We need the two lengthwise members that carry the front suspension of a delivery robot, 40 a year. Each starts at the front face of a floor crossmember 38.1 mm high; measure forward from there. Two suspension bulkheads straddle it with notches 38.5 wide, centred at 209 and 353 mm. An upright post, 38.1 square, stands on its top at 392. A belly pan hangs below it on M6 screws at 131 and 381. The front wheel's 1.1 kN acts 281 mm ahead of the crossmember. A deck frame above shares that load, but don't count on it. Road spray reaches the part.

This is a short cantilever. Without help from above, 1.1 kN x 281 mm = 309 N m at the root. A 38.1 mm square tube with 2 mm walls has a section modulus of about 3,180 mm³, so it sees 97 MPa against the 235 of plain S235. A shock of twice the load still stays below yield. The same 38.1 mm fits the bulkheads' notches with 0.4 to spare and meets the crossmember flush.

It is sawn to 411 mm, so that its end lies flush with the post's front face. The only machining is two 9 mm holes through the bottom wall for M6 rivet nuts, as a 2 mm wall is too thin to tap. The front end stays open and drains the tube, so it needs no vent. It is welded into the frame and powder coated with it. The powder doesn't reach far into the tube, though, and spray gets in at the open end, so powder alone would leave the steel inside bare to rust. The inside is therefore sprayed with cavity wax over its whole length, by a lance through that end. This is done after the powder is baked, as the oven would melt the wax out, and after the rivet nuts are set, with a screw in each to keep its thread clean.

CAD program (FreeCAD, mm):

```python
"""Keel rail, drawn about the middle of its length: z points rearward and y up, so the crossmember's front face lies at z = 205.5.
POST_Y, END_Y and KEEL_NUT_Y are measured from the robot's middle, 129.05 behind that face.
The front end, at z = -205.5, stays open: cavity wax is sprayed in there after powder coating."""

import FreeCAD as App
import Part
from FreeCAD import Vector

TUBE = 38.1
TUBE_WALL = 2
TUBE_R = 3
POST_Y = 110
END_Y = 521
FRAME_END = END_Y + TUBE / 2
KEEL_NUT_Y = (-510, -260)
Y = Vector(0, 1, 0)


def rounded_bar(side, r, length):
    bar = Part.makeBox(side, side, length, Vector(-side / 2, -side / 2, -length / 2))
    corners = [e for e in bar.Edges if abs(e.BoundBox.ZLength - length) < 0.01]
    return bar.makeFillet(r, corners)


KEEL_MID = (-FRAME_END - POST_Y - TUBE / 2) / 2
length = FRAME_END - POST_Y - TUBE / 2

outside = rounded_bar(TUBE, TUBE_R, length)
inside = rounded_bar(TUBE - 2 * TUBE_WALL, TUBE_R - TUBE_WALL, length)
holes = [Part.makeCylinder(9 / 2, TUBE_WALL + 1, Vector(0, -TUBE / 2, y - KEEL_MID), Y) for y in KEEL_NUT_Y]

result = outside.cut(inside)
for hole in holes:
    result = result.cut(hole)

Part.show(result)
```
